A tracked carrier's road wheels are made in two aluminium halves, one on each side of the track's guide horns. Each half needs a cushioned running surface against the track's rubber inner face. Distances are from the track's middle plane.

- Rim of each half: 256 mm diameter, from 20 to 85 mm.
- The track's inner face runs 140 mm from the axle.
- Guide horns reach 15 mm out from the middle plane. Drive lugs begin at 90 mm. Neither may be rubbed in straight running.
- Load: normally about 0.8 kN. Crossing a ridge, four of these surfaces carry the whole 16.7 kN machine.
- Up to about 155 rpm, in grit, mud and frost.
- It must never creep on the rim. 800 a year.

Between the 128 mm rim radius and the track's 140 mm there is room for 12 mm of rubber. Natural rubber suits it: it is resilient, resists tearing by grit and stays flexible in frost. It is moulded directly onto the rim and bonded in the process, so it can't creep as a stretched-on band could.

At its base the tyre runs from 20.5 to 84.5 mm, half a millimetre inside the rim's edges. That leaves 5.5 mm to the guide horns and as much to the drive lugs. The side faces lean in by 1 mm towards the tread.

Both shoulders have a 2.5 mm bevel, since a sharp rubber edge would be the first to chunk when a horn or stone catches it. A flat tread 57 mm wide remains to carry the load, which on a ridge is 16.7 / 4 = 4.2 kN per tyre.

The part in build123d (millimetres):

```python
"""Wheel tyre."""

import math
from build123d import *

LEAD = 0.5  # chamfer on the rim's edges, which the tyre's base leaves free
WHEEL_R = 140
WHEEL_W = 85
WHEEL_GAP = 20
TYRE_T = 12
TYRE_SHOULDER = 2.5


def rounded_path(points, radii, closed):
    """Edges through the points. A positive radius rounds that corner, a negative one chamfers it."""
    ends, edges = [], []
    for k, (point, r) in enumerate(zip(points, radii)):
        if not r:
            ends.append((point, None, point))
            continue
        back, on = (points[k - 1] - point).normalized(), (points[(k + 1) % len(points)] - point).normalized()
        half = math.radians(back.get_angle(on)) / 2
        run = r / math.tan(half) if r > 0 else -r
        crown = point + (back + on).normalized() * (r / math.sin(half) - r)
        a, b = point + back * run, point + on * run
        ends.append((a, Edge.make_three_point_arc(a, crown, b) if r > 0 else Edge.make_line(a, b), b))
    for k, (_, corner, leaves) in enumerate(ends):
        edges += [corner] if corner else []
        meets = ends[(k + 1) % len(ends)][0]
        if (closed or k + 1 < len(ends)) and (meets - leaves).length > 1e-6:
            edges.append(Edge.make_line(leaves, meets))
    return Wire(edges)


def face_up(wire):
    face = Face(wire)
    return face if face.normal_at().Z > 0 else -face


class Outline(BaseSketchObject):
    """A polygon of corners (x, y) or (x, y, radius); a negative radius is a chamfer."""

    def __init__(self, *corners, mode=Mode.ADD):
        wire = rounded_path([Vector(*c[:2]) for c in corners], [c[2] if len(c) > 2 else 0 for c in corners], True)
        super().__init__(face_up(wire), mode=mode)


def corners(x, y):
    return [(e * x, s * y) for e in (-1, 1) for s in (-1, 1)]


radius = WHEEL_R
thick = TYRE_T
z0 = WHEEL_GAP
z1 = WHEEL_W

with BuildPart() as piece:
    with BuildSketch(Plane.XZ):
        Outline((radius - thick, z0 + LEAD), (radius, z0 + 1.5, -TYRE_SHOULDER), (radius, z1 - 1.5, -TYRE_SHOULDER), (radius - thick, z1 - LEAD))
    revolve(axis=Axis.Z)

result = piece.part
```
